A snow plow robot has a short mast on its hood, with the emergency stop button on top. This foot holds down the mast's rear.

Take the mast's front face, at the level of the hood's flat crown, as datum. The mast is a 3 mm steel channel, 118 mm wide and 105 mm deep, open at the back up to 101 mm, where a 3 mm plate closes it. Its front is already welded down; its side walls can be trimmed to stand on the foot from 85 mm back. The crown is 2 mm steel, may be drilled, rises in a curve of 180 mm radius until 115 mm back, runs level from there, then folds down at 33° with an outside radius of 20 mm; the two faces would meet 136 mm back. A lid hinge crosses the slope 76 mm below that corner.

Someone striking the button can lift the foot with 300 N or press it down as hard. Tools reach the foot from above, and the sheet from inside the hood. It stands in snow and rain. Quantity: one a year.

The thin hood is the weak member here, so the foot must spread its load and not just pin the mast down.

It is laser-cut from 3 mm S235 and bent once by 33°. Black paint keeps it from rusting. The flat part starts under the mast's last 20 mm, where it is welded, and is 118 mm wide to meet both side walls. Its first 30 mm stand clear of the hood's curve, by 2.5 mm at most. Behind the fold a 90 mm wide tongue lies 66 mm down the slope. Downward loads then reach the sheet on both sides of its fold, where it is stiff. The tongue stops about 9 mm short of the hinge.

Two M6 screws go through 6.6 mm holes 120 mm back and 40 mm either side of centre, just clear of the mast's back plate for a key. Lifting pulls on the foot at the mast's two side walls. Each wall ends 15 mm ahead of its screw and 17.5 mm outside it, so 23 mm away. If only a strip 25 mm wide bends there, that makes 150 × 23 / (25 × 3² / 6) = 92 MPa, well under the 235 MPa at which S235 yields.

Under the hood this pull hangs on two nuts. A bare 10 mm nut would load the 2 mm sheet along an edge of only π × 10 = 31 mm, so each nut gets a large M6 washer, 18 mm across and 1.6 mm thick, between it and the sheet. That makes the edge π × 18 = 57 mm, and the washer still ends 1 mm short of the hood's fold. Foot, sheet and washer are 3 + 2 + 1.6 = 6.6 mm thick, so a screw 16 mm long leaves 9.4 mm for a lock nut 8 mm high.

The model, in build123d:

```python
"""Mast foot. x runs rearward from the mast's front face, and the crown's level is z = 807."""

import math
from build123d import *

WALL = 3
SKIN = 2
CLEAR = {3: 3.4, 4: 4.5, 5: 5.5, 6: 6.6, 8: 9, 10: 11, 16: 16.5}  # clearance holes
REAR = 440
CROWN_Z = 807
SLOPE, SLOPE_Z = 33, 606  # SLOPE_Z: height of the slope's underside at x = HOOD_REAR
LAP_GAP = 2
HOOD_REAR = REAR + LAP_GAP
MAST_W = 118
FOOT_X, FOOT_SHOULDER, FOOT_SCREW, TONGUE_L, TONGUE_W = 85, 128, (120, 40), 66, 90
SIDES = (-1, 1)  # left, right
LOW = (Align.CENTER, Align.CENTER, Align.MIN)


def sin(angle):
    return math.sin(math.radians(angle))


def cos(angle):
    return math.cos(math.radians(angle))


def tan(angle):
    return math.tan(math.radians(angle))


def polar(centre, radius, angle):
    return centre[0] + radius * cos(angle), centre[1] + radius * sin(angle)


def stations(fold):
    """For each step: the point and heading of the underside where it begins, and the same for the end."""
    t, point, heading, steps = fold
    out = [(point, heading)]
    for step in steps:
        if isinstance(step, tuple):
            angle, radius = step
            arm = radius + t if angle > 0 else -radius
            point = polar(polar(point, arm, heading + 90), -arm, heading + angle + 90)
            heading += angle
        else:
            point = polar(point, step, heading)
        out.append((point, heading))
    return out


def section(fold):
    marks = stations(fold)
    with BuildSketch() as sketch:
        with BuildLine():
            for lift in (0, fold[0]):
                for step, (a, way), (b, next_way) in zip(fold[3], marks, marks[1:]):
                    ends = polar(a, lift, way + 90), polar(b, lift, next_way + 90)
                    if isinstance(step, tuple):
                        TangentArc(*ends, tangent=(cos(way), sin(way)))
                    else:
                        Line(*ends)
            for point, way in (marks[0], marks[-1]):
                Line(point, polar(point, fold[0], way + 90))
        make_face()
    return sketch.sketch


CREST_X = HOOD_REAR - (CROWN_Z - SKIN - SLOPE_Z) / tan(SLOPE)
FOOT_FOLD = (WALL, (FOOT_X, CROWN_Z), 0, [CREST_X + (SKIN - WALL) * tan(SLOPE / 2) - FOOT_X, (-SLOPE, WALL), TONGUE_L])

with BuildPart() as foot:
    with BuildSketch(Plane.XZ):
        add(section(FOOT_FOLD))
    extrude(amount=TONGUE_W / 2, both=True)
    with Locations(((FOOT_X + FOOT_SHOULDER) / 2, 0, CROWN_Z)):
        Box(FOOT_SHOULDER - FOOT_X, MAST_W, WALL, align=LOW)
    with Locations(*[(FOOT_SCREW[0], s * FOOT_SCREW[1], CROWN_Z + WALL) for s in SIDES]):
        Hole(CLEAR[6] / 2, 2 * WALL)  # M6 screws, with large washers under the hood

result = foot.part
```
